- Rider's foot rest on a self-balancing scooter; it floats, so that sensors read the foot's load. Datum: centre of the tray's floor, X forward, Z up, mm.
- Tray: 167.5 x 101.5, 8 deep, floor 3 thick. Water drains at both X ends, 14 wide.
- In the left tray only, a buzzer sounds through a membrane on a dam, 13 across, at X 70, Y 1, its top at Z 1.8; the sound leaves by the front drain.
- Four foam rings, 21 across, hold the underside at Z 4.5; they lie round floor holes of 8.7 at X ±22.5 and 7.7 at X ±50.
- Six rubber buffers, 12 across and 4 high, at X 0 and ±68, Y ±36.
- Magnets, 5 x 2, face down at X ±22.5, Z −28.
- Travel 1.5 down to a hard stop; must not lift out.
- A rubber mat is bonded on top.
- Up to 1000 N on one plate; rain, grit. 40,000 a year.

The plate must stay flat under a heel, or the sensors read its bending, so I mould it in PA6 with 30 per cent glass, 4 mm thick. Under it, 2.4 mm ribs run between the foam rings and buffers. Ribs and skirt are 3 mm deep, which leaves exactly 1.5 mm to the floor: they are the hard stop and spread the load there.

Two hollow stems reach down to the sensors, each with a pocket for its magnet. Both stand on the centre line, so tilt from an off-centre foot cancels in their sum. Two bosses at X ±50 end flush with the floor's underside; a flanged screw in each keeps the plate from lifting out.

The outline, 166 x 100 mm at the top, keeps about 0.9 mm from the tray. The skirt is open at both drains. Everything below draws one way, and the mould parts at the top face, which the mat hides.

The model, in build123d:

```python
"""Foot plate. Z = 0 is its underside, which lies on the foam rings 4.5 above the tray's floor; its skirt and ribs meet that floor at the end of the travel.
PEDAL_FLOOR, PEDAL_Z and STEM_END are heights above the scooter's wheel centres."""

import math
from build123d import *

CAST_DRAFT = 1.5
BEAM_X = 22.5
DECK_WALL = 3
DRAIN_W = 14
PEDAL_SIZE = (166, 100)
PEDAL_T = 4
PEDAL_FLOOR = 40
PEDAL_TRAVEL = 1.5
PEDAL_STEMS, STEM_END = [(-BEAM_X, 0), (BEAM_X, 0)], 12  # on the plate's centre line, so that they read the load wherever the foot stands
PEDAL_BOSSES = [(-50, 0), (50, 0)]
BUFFER_H = 4
BUFFER_PLAY = 0.5
PEDAL_GAP = BUFFER_H + BUFFER_PLAY  # about 40 N, less than a seated rider's foot, takes the plate to its buffers, and 600 N to its stop
PEDAL_Z = PEDAL_FLOOR + PEDAL_GAP
UP = (Align.CENTER, Align.CENTER, Align.MIN)


def slope(degrees):
    return math.tan(math.radians(degrees))


def tapered(points, tip, root, d, draft=CAST_DRAFT):
    """Round bosses or core pins along Z, d across at their tip, that widen toward their root."""
    wide = d / 2 + abs(tip - root) * slope(draft)
    radii = (wide, d / 2) if tip > root else (d / 2, wide)
    return [Solid.make_cone(*radii, abs(tip - root), Plane((x, y, min(tip, root)))) for x, y in points]


def drafted(x, y, size, tip, root, r=1.0, draft=CAST_DRAFT):
    """A rib or block along Z with round corners, of that size at its tip, that widens toward its root."""
    grow = abs(tip - root) * slope(draft)
    with BuildPart(mode=Mode.PRIVATE) as block:
        for z, more in ((tip, 0), (root, grow)):
            with BuildSketch(Plane.XY.offset(z)), Locations((x, y)):
                RectangleRounded(size[0] + 2 * more, size[1] + 2 * more, r + more)
        loft(ruled=True)
    return block.part


stop = PEDAL_TRAVEL - PEDAL_GAP
with BuildPart() as plate:
    add(drafted(0, 0, (PEDAL_SIZE[0] - 0.3, PEDAL_SIZE[1] - 0.3), stop, PEDAL_T, 13.85, 1.3))
    add(drafted(0, 0, (PEDAL_SIZE[0] - 5, PEDAL_SIZE[1] - 5), 0, stop - 1, 11.5, 2), mode=Mode.SUBTRACT)
    # the skirt is open at the drains, for water and the buzzer's sound
    add(drafted(0, 0, (PEDAL_SIZE[0] + 6, DRAIN_W), 0, stop - 1, 1, 2), mode=Mode.SUBTRACT)
    for y in (-20, 20):
        add(drafted(0, y, (PEDAL_SIZE[0] - 3, 2.4), stop, 0.5, 0.6, 1))
    for x in (-36.2, -9, 9, 36.2):
        add(drafted(x, 0, (2.4, PEDAL_SIZE[1] - 3), stop, 0.5, 0.6, 1))
    add(tapered(PEDAL_STEMS, STEM_END - PEDAL_Z, 0.5, 7.7, 0.5))
    add(tapered(PEDAL_STEMS, 0, STEM_END - PEDAL_Z, 4, 0.5), mode=Mode.SUBTRACT)
    with Locations([(x, y, STEM_END - PEDAL_Z) for x, y in PEDAL_STEMS]):
        Cylinder(5.05 / 2, 2, align=UP, mode=Mode.SUBTRACT)
    add(tapered(PEDAL_BOSSES, -PEDAL_GAP - DECK_WALL, 0.5, 7, 0.5))
    add(tapered(PEDAL_BOSSES, 1, -PEDAL_GAP - DECK_WALL, 2.9, 0.5), mode=Mode.SUBTRACT)

result = plate.part
```
